This stem turns the disc of a butterfly valve between vacuum chamber and pump; 20 a year. Zero: the duct's axis, z up, x towards the chamber, valve shut, mm.

- Lower bush: bore 8.00, top at z=-35.5, in a blind hole with its floor at -43.5.
- Housing: bore 13 up to z=37.8, then 20.
- Bonnet, fitted after the stem: lower face z=40.5, bore 12.1, sealed by two O-rings 9x2; above them a bush, bore 12.00, centred at z=62.5.
- Lever hub: bore 12, from z=68 to 89. An M8 set screw presses from +y at z=78, the lever's end from -x at z=84.
- Disc: rim on a ball of radius 32.8 round zero, flat back at x=3.5, M4 threads at z=±15, reamed 4 mm hole with M3 thread at z=0.

The hand gives 60 N at 113 mm. With the chamber vented, 1 bar on a 63.3 mm circle pushes the disc against the stem: 315 N. No air may stay trapped.

Bending decides this part. The lower bush takes 315 x 62.5/102 = 193 N, 39.5 mm from the duct's axis: 7.6 N m. There the 12 mm stem is cut down to 7.5 mm between the disc's flat and the screw heads' seats, and drilled 4 mm. About 6.4 x 7.5²/6 = 60 mm³ remains, so it sees 127 MPa. Stainless 304 yields at about 205. I turn it from bar and mill the flats.

- **Journals:** 11.95 and 7.95 mm, 0.05 mm loose in their bushes. The step rests on the lower bush.
- **Collar:** 16 x 2 mm, 0.2 mm under the bonnet, so the stem cannot be pulled out.
- **Seals:** two grooves with a 9 mm root squeeze the cord by 22 %. The hand's 6.8 N m twists them with 16 x 6800/(π x 9³) = 47 MPa.
- **Disc's flat:** it runs on through the lower journal and vents the blind hole.
- **Upper end:** two flats, for set screw and lever.

CAD program (FreeCAD, mm):

```python
"""Valve stem."""

import FreeCAD as App
import Part
from FreeCAD import Vector

CLEAR = {2: 2.4, 3: 3.4, 4: 4.5, 5: 5.5, 6: 6.6, 8: 9}
LOWER_H = 125
LEAD_IN = 0.8
PORT_H = LOWER_H / 2
DISC_R = 32.8
DISC_BACK = 3.5
DISC_SCREW_Z = 15
FIT_D = 4
STEM_D, STEM_PIVOT_D, STEM_PLAY, STEM_END_PLAY, STEM_COLLAR_D, STEM_COLLAR_T = 12, 8, 0.05, 0.2, 16, 2
STEM_RING, STEM_RING_DEPTHS, STEM_SPOT, STEM_SPOT_D, STEM_FLAT, STEM_FLAT_W = (9, 2), (10, 17), 4, 7.5, 5, 10
BONNET_T = 4
SPIGOT_L = 22
SMALL_GROOVE_W = 2.6
BUSH_L = 8
PIVOT_DROP = 35.5
HUB_GAP = 1.5
HUB_BORE_L = 21
HUB_SCREW_H = 10
LEVER_FLAT_L = 9
DECK_H, HUB_FROM, COLLAR_DEPTH = LOWER_H - PORT_H, BONNET_T + HUB_GAP, SPIGOT_L + STEM_END_PLAY
STEM_COLLAR, STEM_TIP, DISC_FLAT_TOP = DECK_H - COLLAR_DEPTH, 1 - PIVOT_DROP - BUSH_L, DISC_R + 1
DISC_SCREWS = (-DISC_SCREW_Z, DISC_SCREW_Z)


def revolved(*corners):
    """A round piece, from the corners of its half section as (diameter, z)."""
    points = [Vector(d / 2, 0, z) for d, z in corners]
    half = Part.Face(Part.makePolygon(points + points[:1]))
    return half.revolve(Vector(0, 0, 0), Vector(0, 0, 1), 360)


def tube(outside, bore, length, z):
    base = Vector(0, 0, z)
    return Part.makeCylinder(outside / 2, length, base).cut(Part.makeCylinder(bore / 2, length, base))


def stem_head():
    """The stem's upper part: the collar under the bonnet, two O-ring grooves in it and the set screw's flat above it. Here z = 0 is the housing's top, 62.5 above the duct's axis."""
    shaft = STEM_D - STEM_PLAY
    top = HUB_FROM + HUB_BORE_L
    head = revolved(
        (0, -COLLAR_DEPTH - STEM_COLLAR_T),
        (STEM_COLLAR_D, -COLLAR_DEPTH - STEM_COLLAR_T),
        (STEM_COLLAR_D, -COLLAR_DEPTH),
        (shaft, -COLLAR_DEPTH),
        (shaft, top - LEAD_IN),
        (shaft - 2 * LEAD_IN, top),
        (0, top),
    )
    for depth in STEM_RING_DEPTHS:
        head = head.cut(tube(STEM_COLLAR_D, STEM_RING[0], SMALL_GROOVE_W, -depth - SMALL_GROOVE_W / 2))
    flat = Part.makeBox(STEM_D, STEM_D, STEM_FLAT_W,
                        Vector(-STEM_D / 2, STEM_FLAT, HUB_FROM + HUB_SCREW_H - STEM_FLAT_W / 2))
    return head.cut(flat)


shaft, pivot = STEM_D - STEM_PLAY, STEM_PIVOT_D - STEM_PLAY
stem = revolved(
    (0, STEM_TIP),
    (pivot - 2 * LEAD_IN, STEM_TIP),
    (pivot, STEM_TIP + LEAD_IN),
    (pivot, -PIVOT_DROP),
    (shaft - 1, -PIVOT_DROP),
    (shaft, 1.5 - PIVOT_DROP),
    (shaft, STEM_COLLAR),
    (0, STEM_COLLAR),
)
stem = stem.fuse(stem_head().translated(Vector(0, 0, DECK_H))).removeSplitter()

# the disc's flat runs out through the pivot and vents its bush
stem = stem.cut(Part.makeBox(STEM_D, STEM_D, LOWER_H, Vector(DISC_BACK, -STEM_D / 2, DISC_FLAT_TOP - LOWER_H)))

# the lever's tip bears on this flat
stem = stem.cut(Part.makeBox(STEM_D, STEM_D, LEVER_FLAT_L,
                             Vector(-STEM_SPOT - STEM_D, -STEM_D / 2, DECK_H + HUB_FROM + HUB_BORE_L - LEVER_FLAT_L)))

holes = [(CLEAR[4], z) for z in DISC_SCREWS]
holes.append((FIT_D, 0))  # reamed for the centring screw
for diameter, z in holes:
    start = Vector(-STEM_D / 2, 0, z)
    stem = stem.cut(Part.makeCylinder(STEM_SPOT_D / 2, STEM_D / 2 - STEM_SPOT, start, Vector(1, 0, 0)))
    stem = stem.cut(Part.makeCylinder(diameter / 2, STEM_D, start, Vector(1, 0, 0)))

result = stem.removeSplitter()
Part.show(result)
```
